- One layer of a servo motor's stator core, which is 90 mm long in all.
- Outside: shrunk into a 178 mm aluminium bore with 0.3 mm interference.
- Inside: a rotor 111.8 mm across needs at least 0.5 mm clearance all round.
- Winding: 18 coils, one coil side to a slot, 14 turns of four 1.12 mm wires, fed in singly from the bore.
- Field: eight poles of about 2.5 mWb each, at up to 200 Hz.
- At the bottom, a key 6 mm wide sits in the core, its inner face 87.5 mm from the centre. At the top, two 1.6 mm leads pass between core and bore.
- The stack must hold together as one block before it is wound.
- 720,000 sheets a year.

Eighteen coils with one side to a slot mean 36 slots. At 200 Hz solid iron would overheat, so the core is punched from 0.5 mm M400-50A, varnished on both faces, 180 sheets to a stack. The quantity calls for a progressive die.

The outside is 178.3 mm and the bore 113, which leaves 0.6 mm round the rotor. Teeth are parallel at 5.2 mm: 4.5 teeth a pole carry 2.5 mWb at 1.2 T on average, about 1.9 T at the peak. The ring behind the slots is 11.15 mm deep and carries half the flux at 1.25 T. Each slot has about 134 mm² for 55 mm² of copper plus insulation. Its 2.6 mm mouth passes a single wire easily.

Three notches, 6 mm wide and 3.35 deep, take the leads at the top and weld seams at the sides. They and the key's notch all lie behind teeth, where the iron is deepest.

The model, in build123d:

```python
"""Stator sheet. Punched from strip that is coated with insulating varnish (C5) on both sides."""

import math
from build123d import *

DRAFT = 1.5
SHEET_T = 0.5
STATOR_D = 178
STATOR_BORE = 113
SHRINK_FIT = 0.3
SLOTS, TOOTH_W, SLOT_MOUTH, SLOT_NECK, SLOT_FLOOR, SLOT_R = 36, 5.2, 2.6, 57.8, 78, 1.2
SLOT_PITCH = 360 / SLOTS
NOTCH_TURNS, NOTCH_W, NOTCH_DEEP = (0, 90, 180), 6, 3.2  # weld seams in the side ones, brake leads in the top one
STATOR_KEY = (6, 3)
STATOR_KEY_TURN = 270


def lean(height, angle=DRAFT):
    return height * math.tan(math.radians(angle))


def mirrored(points):
    return points + [(u, -v, *rest) for u, v, *rest in reversed(points)]


def outline(points, plane=Plane.XY):
    """A closed outline through (u, v) or (u, v, corner radius)."""
    with BuildSketch() as sketch:
        with BuildLine():
            Polyline(*[p[:2] for p in points], close=True)
        make_face()
        for u, v, radius in (p for p in points if len(p) == 3):
            fillet(sketch.vertices().sort_by_distance((u, v, 0))[0], radius)
    return plane * sketch.sketch


def slot_half(r):
    """Half the slot's width at r; the teeth have parallel sides."""
    return lean(r, SLOT_PITCH / 2) - TOOTH_W / 2 / math.cos(math.radians(SLOT_PITCH / 2))


SLOT = mirrored([(STATOR_BORE / 2 - 1, -SLOT_MOUTH / 2), (SLOT_NECK, -SLOT_MOUTH / 2), (SLOT_NECK, -slot_half(SLOT_NECK)), (SLOT_FLOOR, -slot_half(SLOT_FLOOR), SLOT_R)])
NOTCH = mirrored([(STATOR_D / 2 + 1, NOTCH_W / 2), (STATOR_D / 2 - NOTCH_DEEP, NOTCH_W / 2, 1)])
KEY_NOTCH = mirrored([(STATOR_D / 2 + 1, STATOR_KEY[0] / 2), ((STATOR_D - STATOR_KEY[1]) / 2, STATOR_KEY[0] / 2)])

with BuildPart() as sheet:
    with BuildSketch():
        Circle((STATOR_D + SHRINK_FIT) / 2)
        Circle(STATOR_BORE / 2, mode=Mode.SUBTRACT)
        with PolarLocations(0, SLOTS, SLOT_PITCH / 2):
            add(outline(SLOT), mode=Mode.SUBTRACT)
        with Locations([Rot(0, 0, turn) for turn in NOTCH_TURNS]):
            add(outline(NOTCH), mode=Mode.SUBTRACT)
        with Locations(Rot(0, 0, STATOR_KEY_TURN)):
            add(outline(KEY_NOTCH), mode=Mode.SUBTRACT)
    extrude(amount=SHEET_T)

result = sheet.part
```
